- Job: close the rear of a drone that stands on four fins, hold those fins, and let warm air out. Radio antennas work inside it at 2.4 and 5.8 GHz.
- Datum: stations in mm aft of the nose tip, angles round the axis.
- Skin radius: 42 at station 302, 41 at 317, 37.8 at 334, 32.6 at 351, 28.2 at 362, 23.3 at the end, 372.
- Body: bore radius 40 with four flats 38.6 from the axis, open 10 deep ahead of 302. Four countersunk M3 screws enter radially at station 297, at 0, 90, 180 and 270 degrees.
- Fins: 2.5 thick at the same angles, stations 314 to 364, roots 5 under the skin.
- A hand-pulled key, 22 x 10.6 with the short side along the axis, passes at 315 degrees, station 325.
- Landing: 37 N along the axis on one fin, or 12 N sideways, at radius 64.
- Air inlets total 293 mm². Sun. Three a year.

Antennas inside rule out metal and carbon, and the sun points to ASA. The cone is printed standing on its closed end, with the spigot uppermost, so the wall leans out gently and needs no supports.

The spigot copies the body's bore and flats with 0.2 play. The flats set the fins' angle and give the four inserts a square face.

Each fin sits in a groove 2.9 wide, which leaves 0.2 of epoxy a side. A 2 mm wall is too thin for a 5 mm groove, so a rib 6.4 wide runs behind it and leaves 1.8 under the fin's root.

Four slots, 18 x 5.5, lie between the fins. At 92 mm² each they total 370, about a quarter more than the inlets. The key's window has 0.5 play all round. Its upper side in printing slopes in at 45 degrees to a short 7 mm bridge.

The model, in CadQuery:

```python
"""Tail cone."""

import math
import cadquery as cq

DIAGONALS = (45, 135, 225, 315)  # air outlets; the key's window is at the last
QUARTERS = (0, 90, 180, 270)  # fins and tail screws
FIT = 0.2  # play a side where prints push together
BOND = 0.2  # epoxy line
LEAD_IN = 0.4
INSERT_WALL = 0.5  # of a heat-set insert
INSERT_SPARE = 1.5  # its hole is so much deeper
INSERT_M3_SHORT = (3, 4)
BODY_R = 42
WALL = 2
BODY_END, TAIL_END = 302, 372  # stations of the joints
TAIL_ROWS = [(BODY_R, BODY_END), (41, 317), (37.8, 334), (32.6, 351), (28.2, 362), (23.3, TAIL_END)]
TAIL_SLOPE = -0.52  # of the skin at its end
BORE_R = BODY_R - WALL
TAIL_SPIGOT_L, TAIL_FLAT, TAIL_BOSS_W, TAIL_BOSS_R = 10, 38.6, 9, 33.2
TAIL_SCREW_Z = BODY_END - TAIL_SPIGOT_L / 2
OUTLET_W, OUTLET_L, OUTLET_Z = 5.5, 18, 353
FIN_R, FIN_T, FIN_EDGE = 71, 2.5, 1
FIN_ROOT, FIN_TIP = (314, 364), (354, 384)  # leading and trailing stations
FIN_FOOT = (67, 55)  # radii of the foot that the craft stands on, nearly at the full span
FIN_CORNER, FIN_SINK, FIN_RIB_W, FIN_RIB = 3, 5, 6.4, 7
XT_W = 22
XT_H = 10.6
KEY_ANGLE, KEY_R, KEY_Z = DIAGONALS[3], 24, 325  # mouth of its socket
KEY_PLAY = 0.5
KEY_ROOF = 8


def polar(radius, angle):
    return radius * math.cos(math.radians(angle)), radius * math.sin(math.radians(angle))


def inset_rows(rows, inset):
    """The rows of a surface that lies so far under the skin."""
    near = [(rows[max(k - 1, 0)], rows[min(k + 1, len(rows) - 1)]) for k in range(len(rows))]
    slopes = [0 if r == BODY_R else (b[0] - a[0]) / (b[1] - a[1]) for (r, _), (a, b) in zip(rows, near)]
    return [(max(r - inset * math.hypot(1, slope), 1), z) for (r, z), slope in zip(rows, slopes)]


def hull(inset=0):
    """The fuselage aft of the tail joint as one solid, or the room inside a wall of that thickness."""
    rows = inset_rows(TAIL_ROWS, inset)
    return (
        cq.Workplane("XZ")
        .moveTo(0, BODY_END)
        .lineTo(*rows[0])
        .spline(rows[1:], tangents=[(0, 1), (TAIL_SLOPE, 1)], includeCurrent=True)
        .lineTo(0, TAIL_END)
        .close()
        .revolve(360, (0, 0), (0, 1))
        .rotate((0, 0, 0), (0, 0, 1), 260)
    )


def skin_radius(station):
    ray = cq.Edge.makeLine(cq.Vector(0, 0, station), cq.Vector(BODY_R + 10, 0, station))
    return round(ray.intersect(hull().val()).Edges()[0].Length(), 2)


def turned(*points):
    """A solid of revolution about Z, from the corners of its half section."""
    return cq.Workplane("XZ").polyline(points).close().revolve(360, (0, 0), (0, 1))


def funnel(radius, station):
    """What lies aft of a 45 degree cone through that circle. Taken from a boss or rib, it leaves a ramp that prints without support."""
    reach = BODY_R + 10
    return turned((0, station - radius), (reach, station + reach - radius), (reach, TAIL_END), (0, TAIL_END))


def insert_hole(size):
    """The hole for a heat-set insert, from z = 0 down, with its lead-in."""
    radius, depth = size[0] / 2 + INSERT_WALL, size[1] + INSERT_SPARE
    return turned((0, 0), (radius + FIT, 0), (radius, -FIT), (radius, -depth), (0, -depth))


def tail_key(inset=0):
    """The tail joint's outline: the bore with four flats, which clock the fins and carry the screws."""
    flats = 2 * (TAIL_FLAT - inset)
    return cq.Sketch().circle(BORE_R - inset).rect(flats, flats, mode="i")


def fin(thickness, grow=0):
    """Radius along X, station along Z. The root follows the tail cone, sunk in its groove."""
    front, rear, heel = FIN_ROOT[0] - grow, FIN_ROOT[1] + grow, FIN_TIP[1] + grow
    root = [(skin_radius(z) - FIN_SINK - grow, z) for z in (rear, (front + rear) / 2, front)]
    return (
        cq.Workplane("XZ")
        .moveTo(*root[-1])
        .lineTo(skin_radius(front), front)
        .lineTo(FIN_R, FIN_TIP[0])
        .lineTo(FIN_FOOT[0], heel)
        .lineTo(FIN_FOOT[1], heel)
        .lineTo(*root[0])
        .threePointArc(root[1], root[2])
        .close()
        .extrude(thickness / 2, both=True)
        .edges("|Y")
        .filter(lambda e: e.Center().x > BODY_R)
        .fillet(FIN_CORNER)
        .edges("|Y")
        .filter(lambda e: e.Center().x < BODY_R)
        .fillet(1.5 * FIN_EDGE)
    )


bore = tail_key(FIT + WALL).parray(TAIL_BOSS_R + 5, 0, 360, 4).rect(10, TAIL_BOSS_W, mode="s").reset()

# carries the spigot
collar_plane = cq.Workplane("XY", origin=(0, 0, BODY_END - 1))
collar = (
    collar_plane.circle(BODY_R)
    .extrude(TAIL_SPIGOT_L + WALL)
    .cut(collar_plane.placeSketch(bore).extrude(TAIL_SPIGOT_L + WALL, combine=False))
    .cut(funnel(TAIL_BOSS_R, BODY_END + 1))
)

# behind the fins' grooves
rib_l = TAIL_END - FIN_ROOT[0] + WALL
rib_plane = cq.Workplane("XY", origin=(0, 0, FIN_ROOT[0] - WALL))
ribs = (
    rib_plane.rect(2 * BODY_R, FIN_RIB_W)
    .extrude(rib_l)
    .union(cq.Workplane("XY", origin=(0, 0, FIN_ROOT[0] - WALL)).rect(FIN_RIB_W, 2 * BODY_R).extrude(rib_l))
    .cut(hull(FIN_RIB))
)

room = (
    hull(WALL)
    .cut(cq.Workplane("XY", origin=(0, 0, TAIL_END - WALL)).circle(BODY_R).extrude(2 * WALL))
    .cut(collar)
    .cut(ribs)
)

groove = fin(FIN_T + 2 * BOND, BOND)

spigot = (
    cq.Workplane("XY", origin=(0, 0, BODY_END - TAIL_SPIGOT_L))
    .placeSketch(tail_key(FIT))
    .extrude(TAIL_SPIGOT_L)
    .faces("<Z")
    .edges()
    .chamfer(LEAD_IN)
)

tail = (
    hull()
    .union(spigot)
    .cut(cq.Workplane("XY", origin=(0, 0, BODY_END - TAIL_SPIGOT_L)).placeSketch(bore).extrude(TAIL_SPIGOT_L + 1))
    .cut(room)
)

for angle in QUARTERS:
    tail = tail.cut(groove.rotate((0, 0, 0), (0, 0, 1), angle))

for angle in DIAGONALS[:2]:  # outlets for the cooling air
    outlet_plane = cq.Plane(origin=(0, 0, OUTLET_Z), xDir=(0, 0, 1), normal=(*polar(1, angle), 0))
    tail = tail.cut(cq.Workplane(outlet_plane).slot2D(OUTLET_L, OUTLET_W).extrude(BODY_R, both=True))

tail_insert = (
    insert_hole(INSERT_M3_SHORT)
    .rotate((0, 0, 0), (0, 1, 0), 90)
    .translate((TAIL_FLAT - FIT, 0, TAIL_SCREW_Z))
)
for angle in QUARTERS:
    tail = tail.cut(tail_insert.rotate((0, 0, 0), (0, 0, 1), angle))

# window for the arming key, with a sloping roof that prints without support
key_mouth = cq.Plane(
    origin=(*polar(KEY_R, KEY_ANGLE), KEY_Z),
    xDir=(*polar(1, KEY_ANGLE + 90), 0),
    normal=(*polar(-1, KEY_ANGLE), 0),
)
half, high = XT_W / 2 + KEY_PLAY, XT_H / 2 + KEY_PLAY
window = (
    cq.Workplane(key_mouth)
    .polyline(
        [
            (-half, -high),
            (half, -high),
            (half, high),
            (half - KEY_ROOF, high + KEY_ROOF),
            (KEY_ROOF - half, high + KEY_ROOF),
            (-half, high),
        ]
    )
    .close()
    .extrude(-BODY_R)
)

result = tail.cut(window)
```
